- Job: turns a servo's rotation into the push and pull of a link that tilts a helicopter's swashplate.
- Servo output (datum: its axis): a square of 7.98 mm, 5.8 mm long, on a 14 mm shoulder, with an M4 thread in its end. A 12 mm washer fits under that screw.
- Link: a rod end held by an M5 screw, 45 mm from the axis. Its ball's centre lies 7 mm outside the horn's outer face.
- Motion: 30 degrees each way.
- Torque: 14 N m rated, 22 N m peak, in both directions. Play at the square would reach the rotor blades.
- Outdoors, with vibration.
- 15 a year.

At peak the link pulls with 22 / 0.045 = 489 N in mid travel, where it stands square to the arm. At 30 degrees its lever is only 39 mm, and it pulls with about 22 / 0.039 = 565 N; the bending moment at the boss stays 22 N m. The arm itself is easy: across the square, a 22 mm boss 6 mm thick sees about 48 MPa. The square decides the material. Its short faces see roughly 180 MPa at the corners, so I take 7075 rather than a softer aluminium.

The outline is flat, so a laser cuts it from 6 mm plate. The square is then broached to 8.06 mm. That leaves 0.08 mm for sliding it on, which retaining compound fills. At 6 mm the horn is 0.2 mm thicker than the servo's square is long, so the end screw clamps the horn and not the shaft.

The arm tapers from the 11 mm radius of the boss to 7 mm round the M5 hole, following the bending moment.

The model, in CadQuery:

```python
"""Servo horn."""

import math
import cadquery as cq

PLATE = 6
SERVO_HORN = 45
SERVO_SQUARE = 8
HORN_SQUARE = SERVO_SQUARE + 0.06  # it slides onto the servo's square; retaining compound fills the play, and the end screw clamps it


def sin(angle):
    return math.sin(math.radians(angle))


def cos(angle):
    return math.cos(math.radians(angle))


def make_servo_horn():
    lean = math.degrees(math.asin(4 / SERVO_HORN))
    horn = (
        cq.Workplane("XY")
        .moveTo(11 * sin(lean), -11 * cos(lean))
        .lineTo(SERVO_HORN + 7 * sin(lean), -7 * cos(lean))
        .threePointArc((SERVO_HORN + 7, 0), (SERVO_HORN + 7 * sin(lean), 7 * cos(lean)))
        .lineTo(11 * sin(lean), 11 * cos(lean))
        .threePointArc((-11, 0), (11 * sin(lean), -11 * cos(lean)))
        .close()
        .moveTo(0, 0)
        .rect(HORN_SQUARE, HORN_SQUARE)
        .moveTo(SERVO_HORN, 0)
        .circle(5 / 2)
        .extrude(PLATE)
    )
    return horn


result = make_servo_horn()
```
